- Keeps a small backup battery from rattling under its hold-down strap in a hover aircraft.
- Battery: 151 × 94 × 65 high, 0.95 kg, with a flat plastic top.
- Strap: a hat section of 2 mm aluminium 5052-H32, 50 wide, crossing the 94 side, its legs 97 apart from middle to middle. Its flat underside is 91 long and stands 2.5 above the battery once screwed down.
- A frame round the battery's foot already holds it sideways.
- Loads: 3 g landings, and rotor vibration at 40 to 53 Hz.
- Cabin air, 5 to 35 °C.
- Two needed a year.

The gap is 2.5 mm, so a 3 mm pad is 0.5 too thick for it. Solid rubber hardly yields: to squeeze this pad by 0.5, a sixth of its thickness, would take at least 4 MPa × 1/6 × 80 × 40 = 2.1 kN. The strap bends instead, over the pad's ends, which lie only 8.5 mm inside the middles of its legs, and the rubber gives there too. With the spring of the strap's legs and feet counted in, I reckon on 300 to 500 N for the 0.5 mm. The feet are stressed most, over the 17 mm from leg to screw head: at 250 N each, 250 × 17 / (50 × 2² / 6) = 128 MPa, in a sheet that yields at about 190. That takes up the play, and the strap's spring allows for tolerances. A 3 g rebound lifts the battery with only 0.95 × 9.81 × 3 = 28 N.

I use solid EPDM rubber sheet, which grips the plastic case. Soft foam would be easier to compress but would settle sooner under a constant squeeze.

The pad is 80 × 40. Along the strap it stays clear of the bends, and across it leaves 5 mm at each edge, so it can be glued on by eye. The corners are rounded to 4 mm, so that they peel less easily. A laser cuts it from sheet; two pads a year don't justify a die.

The model, in build123d:

```python
"""Battery pad."""

from build123d import *

UP = Vector(0, 0, 1)
BACKUP_PAD = 3


def band(start, end, half):
    return [(start, -half), (end, -half), (end, half), (start, half)]


def plate(outline, thickness, holes=None, windows=(), corner=4):
    """A flat piece on z = 0 with rounded corners; holes: centres by diameter."""
    with BuildPart() as flat:
        with BuildSketch() as shape:
            Polygon(*outline, align=None)
            for window in windows:
                Polygon(*window, align=None, mode=Mode.SUBTRACT)
            fillet(shape.vertices(), corner)
            for d, centres in (holes or {}).items():
                with Locations(centres):
                    Circle(d / 2, mode=Mode.SUBTRACT)
        extrude(amount=thickness, dir=UP)
    return flat.part


size = (80, 40, BACKUP_PAD)
holes = None
corner = 4

result = plate(band(-size[0] / 2, size[0] / 2, size[1] / 2), size[2], holes, corner=corner)
```
